On a small hose trolley this piece carries the water from the supply hose to the leader hose and ties the two together. Measured from its middle, it passes through two upright aluminium ribs that stand from 80 to 90 mm on either side, with holes of 84.4 mm, and is fixed to both. Each end takes a coupling with a G 2 1/2 female thread 22 mm deep; the couplings are 112 mm across at their inner faces and must turn free of the ribs. The waterway is 65 mm. It sees 16 bar and a hose pull of 1.9 kN, lies in water and dirt, and is made 40 times a year.

Both couplings and both ribs sit on one axis, so this is one turned piece of 6061-T6 tube, which can be welded to the aluminium ribs.

The 84 mm body slides through the 84.4 mm holes. It ends in shoulders 98 mm from the middle, 8 mm outside the ribs, so the couplings clear the ribs and their welds. Each shoulder also gives the coupling a flat stop 4.4 mm wide.

The threaded ends are 22 mm long, including a 5 mm relief at the shoulder so the tool can run out. That relief, 72 mm across, is the thinnest place with 3.5 mm of wall. At 16 bar its hoop stress is 1.6 × 65 / (2 × 3.5) = 15 MPa. Hose pull and water thrust together, 1.9 + 5.3 kN on 753 mm², add about 10 MPa lengthwise. The whole piece is 240 mm long.

CAD program (OpenSCAD, mm):

```openscad
// Trolley pipe. It runs through both ribs, so that the couplings on its ends stand free.

$fn = 96;

WATERWAY = 65;
G_THREAD = 75.2;
G_PITCH = 2.309;
G_LENGTH = 22;
TROLLEY_SPAN = 160;
TROLLEY_RIB_T = 10;
TROLLEY_PIPE_D = 84;
TROLLEY_NECK = TROLLEY_SPAN / 2 + TROLLEY_RIB_T + 8;
end = TROLLEY_NECK + G_LENGTH;

// The upper half of a turned profile, completed by its mirror image.
function both_ends(half) = concat(
    half,
    [for (i = [len(half) - 1 : -1 : 0]) [half[i][0], -half[i][1]]]
);

// The outline of a thread from its relief at the shoulder z0 to its chamfered tip z1.
function male_thread(d, pitch, z0, z1) =
    let (root = round((d - 1.4 * pitch) * 10) / 10)
    [[root, z0], [root, z0 + 5], [d, z0 + 5], [d, z1 - (d - root) / 2], [root, z1]];

// Revolves (diameter, z) about z.
module turned(profile) {
    rotate_extrude()
        polygon([for (p = profile) [p[0] / 2, p[1]]]);
}

turned(both_ends(concat(
    [[TROLLEY_PIPE_D, TROLLEY_NECK]],
    male_thread(G_THREAD, G_PITCH, TROLLEY_NECK, end),
    [[WATERWAY, end]]
)));
```
